- Closes the hand hole under a cargo cart's nose and carries its two braking resistors, which shed their heat through it.
- Datum: centre of the hole, x forward. The hole is 166 (x) × 352 (y).
- The floor carries M4 threaded standoffs at (±95, ±52), (±95, ±188) and (0, ±188). Their ends are 2 mm below the floor.
- A sponge strip 8 wide and 3 thick runs round the hole.
- Resistors on the inner face: 40 × 135 × 20 each, M4 foot screws at x = 54, y = ±14 and ±166.
- Heat: about 20 W each on a long descent, bursts of 300 W.
- Room: nuts under the floor begin at x = -104, the nose ends at x = 105, and at this height the turning caster forks stay at least 209 from the centreline.
- Spray from below; any water inside must get out.
- 400 a year, removed for service.

Heat and spray settle the material. A flat 2 mm plate of 5052 spreads heat well and does not rust. At 206 × 392 mm its underside is 0.081 m². At roughly 10 W/m²K it sheds 40 W with about 50 K of rise, an estimate to be tested.

That outline covers the standoffs and stays inside the nuts, the nose and the forks' sweep. Ten 4.5 mm holes match the standoffs. These stop the plate 2 mm from the floor, so the sponge is squeezed by a third, however hard the screws are turned.

Four 5.4 mm holes take clinch nuts for the resistors, which therefore come away with the cover and can be changed on the bench. A 5 mm hole in the middle drains the nose. The blank is laser cut and needs no bend. Its edges are deburred, because the cover is handled at service.

The part in CadQuery (millimetres):

```python
"""Nose cover. Screwed under the floor; it is the heat sink of the braking resistors.

x = 0 is the cart's drive axle, so the centre of the hole is at x = 461. z = 0 is the cover's underside.
"""

import cadquery as cq

SHEET = 2
CLEAR = {3: 3.4, 4: 4.5, 5: 5.5, 8: 9}  # ISO 273 medium
CLINCH = {4: (5.4, 7.9, 2), 5: (6.4, 8.7, 2), 6: (8.7, 11, 4)}  # self-clinching nuts: shank, body, height
SIDES = (-1, 1)  # right, left
LID_SCREW_IN = 8
NOSE_COVER_X, NOSE_COVER_Y, NOSE_SCREW_Y = (358, 564), 196, 52  # closes a hand hole in the floor, sealed by the sponge strip
FLOOR_DRAIN_D = 5
RESISTOR_AT = (515, 90)
RESISTOR_SCREWS = 152


def corners(length, width, x=0, y=0):
    return [(x + i * length / 2, y + j * width / 2) for i in SIDES for j in SIDES]


def pair(x, y):
    return [(x, s * y) for s in SIDES]


NOSE_COVER, NOSE_MIDDLE = (NOSE_COVER_X[1] - NOSE_COVER_X[0], 2 * NOSE_COVER_Y), sum(NOSE_COVER_X) / 2
NOSE_COVER_SCREWS = [p for y in (NOSE_SCREW_Y, NOSE_COVER_Y - LID_SCREW_IN) for p in corners(NOSE_COVER[0] - 2 * LID_SCREW_IN, 2 * y, NOSE_MIDDLE)] + pair(NOSE_MIDDLE, NOSE_COVER_Y - LID_SCREW_IN)
RESISTOR_HOLES = [(x, y + s * RESISTOR_SCREWS / 2) for x, y in pair(*RESISTOR_AT) for s in SIDES]

cover = (
    cq.Workplane("XY", origin=(NOSE_MIDDLE, 0, 0))
    .box(*NOSE_COVER, SHEET, centered=(True, True, False))
    .edges("|Z")
    .fillet(6)
    .faces(">Z")
    .workplane(origin=(0, 0, 0))
    .pushPoints([(NOSE_MIDDLE, 0)])
    .hole(FLOOR_DRAIN_D)
    .pushPoints(NOSE_COVER_SCREWS)
    .hole(CLEAR[4])
    .pushPoints(RESISTOR_HOLES)
    .hole(CLINCH[4][0])
)

result = cover
```
